Design the piece that joins a crawler's wheel to its shaft, wet with sea water, 120 a year. The shaft is 25 mm with an 8 x 7 x 28 mm parallel key standing 3 mm proud; a 30 mm sleeve bears on the hub's inner face, and a 32 mm washer clamps its outer face 32 mm further out. The rim has an 8 mm web with a 40 mm centre hole, its inner face 9 mm from the hub's inner face, and six M6 screws on a 57 mm circle enter from outside; the drive peaks at 110 N m.

The key decides the length. At 110 N m it presses with 110 / 0.0125 = 8.8 kN on a flank 3 mm high and 20 mm long between its round ends: 147 MPa, below the 205 or so at which 316 yields. So the hub uses the full 32 mm, though its flange is only 9 mm thick.

The flange is 72 mm across and tapped right through for the six M6 screws, so a wheel comes off from outside while the hub stays clamped. Beyond it a 39.96 mm spigot centres the rim and houses the rest of the key. Over the corners of the broached keyway 3.7 mm of wall remains.

All diameters share one axis, so it is turned, then broached and tapped. Stainless 316 needs no coating that the screws or the rim could rub off.

The part in FreeCAD (millimetres):

```python
"""Wheel hub. Its inner face, on which the sleeve bears, lies at z = 108; z runs outward, toward the washer."""

import math
import FreeCAD as App
import Part
from FreeCAD import Vector

DOWN = Vector(0, 0, -1)
EDGE = 0.5  # lead-in chamfer
BORE_EDGE = 0.3
SLIP = 0.04


def polar(r, angle, centre=(0, 0)):
    return centre[0] + r * math.cos(math.radians(angle)), centre[1] + r * math.sin(math.radians(angle))


def bolt_circle(d, count, first=0, centre=(0, 0)):
    return [polar(d / 2, first + k * 360 / count, centre) for k in range(count)]


def level(points, z):
    return [Vector(x, y, z) for x, y in points]


def section(outside, bore):
    """The half section of a round piece, to be revolved about z."""
    points = [Vector(r, 0, z) for r, z in [*outside, *reversed(bore)]]
    return Part.Face(Part.makePolygon(points + points[:1]))


def drill(piece, at, way, d, depth):
    """Cuts a pattern of holes in the piece; threads are plain, at their major diameter."""
    return piece.cut([Part.makeCylinder(d / 2, depth + 2, p - way, way) for p in at])


def key_reach(shaft, hub_deep):
    """From the axis to the bottom of the hub's keyway."""
    return shaft / 2 + hub_deep


def broach(piece, reach, width, start, end):
    return piece.cut(Part.makeBox(reach, width, end - start, Vector(0, -width / 2, start)))


HUB_Z = (108, 117, 140)
SHAFT_D = 25
RIM_D = 72
SPIGOT_D = 40 - SLIP
KEY_WIDTH = 8
KEY_HUB_DEEP = 3.3
RIM_SCREW_D = 6
RIM_SCREWS = bolt_circle(57, 6, 30)
HUB = [
    (RIM_D / 2 - EDGE, HUB_Z[0]),
    (RIM_D / 2, HUB_Z[0] + EDGE),
    (RIM_D / 2, HUB_Z[1] - EDGE),
    (RIM_D / 2 - EDGE, HUB_Z[1]),
    (SPIGOT_D / 2, HUB_Z[1]),
    (SPIGOT_D / 2, HUB_Z[2] - EDGE),
    (SPIGOT_D / 2 - EDGE, HUB_Z[2]),
]
HUB_BORE = [
    (SHAFT_D / 2 + BORE_EDGE, HUB_Z[0]),
    (SHAFT_D / 2, HUB_Z[0] + BORE_EDGE),
    (SHAFT_D / 2, HUB_Z[2] - BORE_EDGE),
    (SHAFT_D / 2 + BORE_EDGE, HUB_Z[2]),
]

hub = section(HUB, HUB_BORE).revolve(Vector(0, 0, 0), Vector(0, 0, 1), 360)
hub = broach(hub, key_reach(SHAFT_D, KEY_HUB_DEEP), KEY_WIDTH, HUB_Z[0], HUB_Z[2])
hub = drill(hub, level(RIM_SCREWS, HUB_Z[1]), DOWN, RIM_SCREW_D, HUB_Z[1] - HUB_Z[0])

result = hub.removeSplitter()
Part.show(result)
```
